This plate joins a linear stage's body to its drive pulley block. Datum: middle of the inner face's lower edge; y across, z up, mm.

- Body, 120 × 53.5: M5 threads at y ±52, z 6 and 21.5; 4 mm dowels at y ±30, z 4.5
- Block, outside: M5 threads at y ±20, z 9 and 59; 4 mm dowels at (−30, 19) and (30, 49)
- Belt loop passing through: 25 wide, z 13 to 55
- Cover, lapping 7.8 over the plate: 2 thick, 107 wide, sides down to z 66; crown 62 wide, top z 75.5; shoulders 3 lower, falling 7°; M4 screws square to them at y ±39.5, 3.5 out
- Two buffers, M4 studs, y ±36, z 56.5: 2,000 N each, outward
- Grease nipples reach 5.5 in at y ±36, z 42.5, within a 10 mm circle
- M3 cable clip on one side edge
- Belt pull 1,890 N toward the body
- 500 yearly

The belt pull presses the plate toward the body. The buffers decide its strength: 4,000 N acts 35 mm above the upper body screws and bends the plate with 140 N m. At that row, 10 mm of plate less the belt window and screw heads sees about 125 MPa, which 6061-T6 carries.

It is milled from plate, then anodised. The window is 33 × 45 mm and clears the belt by at least 1.5 mm above and below. The block's screws go in from the inner face, with heads sunk 5.2 mm so the plate lies flat on the body.

The first 8 mm of thickness follow the cover's inside and carry it. The last 2 mm form a rim flush with its outside. Pockets 12 mm wide and 6.5 mm deep take the nipples. Dowel holes are 4.1 mm, free on the pins. The clip's M3 thread is in the side edge.

The part in CadQuery (millimetres):

```python
"""Drive end plate."""

import math
import cadquery as cq

M3, M4, M5, M6 = 3, 4, 5, 6
TAP_DRILL = {M3: 2.5, M4: 3.3, M5: 4.2, M6: 5.0}
CLEAR = {M3: 3.4, M4: 4.5, M5: 5.5}
COUNTERBORE = {M3: 6.5, M4: 7.5, M5: 9.5}
DRILL_POINT = 140
EDGE = 0.4  # broken edges and extruded corners
BORE_CHAMFER = 0.3  # lead-ins of bores and rings
DOWEL_SLIP = 4.1
BASE_L = 400
BASE_W = 120
BASE_H = 53.5
SEAT_Z = 24
END_SCREWS = [(side * 52, z) for side in (-1, 1) for z in (6, 21.5)]
END_DOWELS = [(side * 30, 4.5) for side in (-1, 1)]
RAIL_Y = 36
NIPPLE_Z = 18.5
COVER_W, COVER_R = 107, 3
COVER_T = 2
CROWN_W, CROWN_Z, CROWN_STEP, COVER_SLOPE, LIP_Z = 62, 75.5, 3, 7, 66
COVER_SCREW_X, COVER_SCREW_Y = 203.5, 39.5
COVER_THREAD, COVER_DRILL = 7.2, 9
PLATE_T, PLATE_R = 10, 4
LEDGE_T, LEDGE_PLAY = 8, 0.3  # the ledge under the cover, 0.2 longer than the cover's lap, and the play beside it
STEP_R = 2.2  # inside corners of the plates' rims
HEAD_SINK = 5.2  # M5 heads lie below the plates' faces
NIPPLE_ROOM_D, NIPPLE_ROOM_DEPTH = 12, 6.5  # the nipples enter here when the buffers are squeezed
CLIP_X, CLIP_Z, CLIP_THREAD, CLIP_DRILL = 6, 47, 6, 8
AXIS_Z = 34
THROAT_W, THROAT_H, THROAT_R = 33, 45, 4.5  # the belt's way through block and end plate; it leaves the pulley open to view
BLOCK_SCREWS = [(i * 20, j * 25) for i in (-1, 1) for j in (-1, 1)]
BLOCK_DOWELS = [(-30, -15), (30, 15)]
BUFFER_Y = 36
BUFFER_Z = 56.5


def both_sides(half):
    """The corners (across, height, radius) of a symmetric outline, from those of its right half."""
    return half + [(-y, z, r) for y, z, r in reversed(half)]


def slab(corners, x, thickness):
    """A slab through corners (y, z, radius), from x toward the outer face."""
    body = (
        cq.Workplane("YZ", origin=(x, 0, 0))
        .polyline([(y, z) for y, z, _ in corners])
        .close()
        .extrude(-thickness)
    )
    for radius in sorted({r for *_, r in corners if r}):
        spots = [(y, z) for y, z, r in corners if r == radius]
        body = (
            body.edges("|X")
            .filter(lambda e: any(math.dist((e.Center().y, e.Center().z), s) < 1e-5 for s in spots))
            .fillet(radius)
        )
    return body


def turned(points):
    """A round piece from its half section (radius, z)."""
    return cq.Workplane("XZ").polyline(points).close().revolve(360, (0, 0), (0, 1)).val()


def both_ends(half):
    """The half section of a round piece that is alike at both ends, from the points above its middle."""
    return half + [(r, -z) for r, z in reversed(half)]


def tapped(size, depth, drill_depth):
    """A tapped hole with the rest of its drilling, from z = 0 down."""
    r = TAP_DRILL[size] / 2
    point = r / math.tan(math.radians(DRILL_POINT / 2))
    return turned([(0, 0), (size / 2, 0), (size / 2, -depth), (r, -depth), (r, -drill_depth), (0, -drill_depth - point)])


def slip_hole():
    """A dowel's hole through an end plate, with a lead-in at both ends; origin at its middle."""
    r, end = DOWEL_SLIP / 2, PLATE_T / 2
    return turned(both_ends([(0, end), (r + BORE_CHAMFER, end), (r, end - BORE_CHAMFER)]))


def shoulder_z(y, under=0):
    """The height of the cover's sloping shoulder, or of a face that lies so far under it."""
    slope = math.radians(COVER_SLOPE)
    return CROWN_Z - CROWN_STEP - (abs(y) - CROWN_W / 2) * math.tan(slope) - under / math.cos(slope)


def cover_screw_place(x, side, under=0):
    """Where a cover screw's axis, square to the shoulder, lies so far under the cover's outside."""
    outside = cq.Location((x, side * COVER_SCREW_Y, shoulder_z(COVER_SCREW_Y)), (1, 0, 0), -side * COVER_SLOPE)
    return outside * cq.Location((0, 0, -under))


NECK_Y = COVER_W / 2 - COVER_T - LEDGE_PLAY
PLATE_FLANK = [(BASE_W / 2, 0, EDGE), (BASE_W / 2, BASE_H, PLATE_R), (NECK_Y, BASE_H, PLATE_R)]


def ledge_outline():
    """The end plate where the cover lies on it."""
    crown = CROWN_W / 2 - COVER_T - LEDGE_PLAY
    return both_sides(PLATE_FLANK + [(NECK_Y, shoulder_z(NECK_Y, COVER_T), COVER_R - COVER_T),
                                     (crown, shoulder_z(crown, COVER_T), STEP_R), (crown, CROWN_Z - COVER_T - LEDGE_PLAY, EDGE)])


def rim_outline():
    """The end plate beyond the cover, flush with its outside."""
    lip, crown = COVER_W / 2, CROWN_W / 2
    return both_sides(PLATE_FLANK + [(NECK_Y, LIP_Z - 1.5, STEP_R), (lip, LIP_Z + 0.5, EDGE), (lip, shoulder_z(lip), COVER_R),
                                     (crown, shoulder_z(crown), STEP_R), (crown, CROWN_Z, EDGE)])


BUFFERS = [(side * BUFFER_Y, BUFFER_Z) for side in (-1, 1)]
NIPPLES = [(side * RAIL_Y, SEAT_Z + NIPPLE_Z) for side in (-1, 1)]

# Origin: the middle of the inner face's lower edge; the outer face lies toward -x
inner = cq.Workplane("YZ")
middle = cq.Workplane("YZ", origin=(-PLATE_T / 2, 0, 0))
outer = cq.Workplane("ZY", origin=(-PLATE_T, 0, 0))  # local coordinates (z, y)
flank = cq.Workplane("XZ", origin=(-CLIP_X, -BASE_W / 2, CLIP_Z))

thread, slip, clip_hole = tapped(M4, COVER_THREAD, COVER_DRILL), slip_hole(), tapped(M3, CLIP_THREAD, CLIP_DRILL)
throat = (
    cq.Workplane("YZ", origin=(0, 0, AXIS_Z))
    .rect(THROAT_W, THROAT_H)
    .extrude(-PLATE_T)
    .edges("|X")
    .fillet(THROAT_R)
)

plate = slab(ledge_outline(), 0, LEDGE_T).union(slab(rim_outline(), -LEDGE_T, PLATE_T - LEDGE_T))
for side in (-1, 1):
    plate = plate.cut(cq.Workplane(obj=thread.moved(cover_screw_place(BASE_L / 2 - COVER_SCREW_X, side, COVER_T))))

plate = (
    plate.cut(throat)
    .copyWorkplane(outer)
    .pushPoints([(z, y) for y, z in END_SCREWS])
    .cboreHole(CLEAR[M5], COUNTERBORE[M5], HEAD_SINK, PLATE_T)
    .copyWorkplane(inner)
    .pushPoints(BUFFERS)
    .hole(M4, PLATE_T)
    .copyWorkplane(inner)
    .pushPoints(NIPPLES)
    .hole(NIPPLE_ROOM_D, NIPPLE_ROOM_DEPTH)
    .copyWorkplane(inner)
    .pushPoints([(y, AXIS_Z + z) for y, z in BLOCK_SCREWS])
    .cboreHole(CLEAR[M5], COUNTERBORE[M5], HEAD_SINK, PLATE_T)
    .copyWorkplane(middle)
    .pushPoints(END_DOWELS + [(y, AXIS_Z + z) for y, z in BLOCK_DOWELS])
    .cutEach(lambda place: slip.moved(place), True)
    .copyWorkplane(flank)
    .pushPoints([(0, 0)])
    .cutEach(lambda place: clip_hole.moved(place), True)
)

result = plate
```
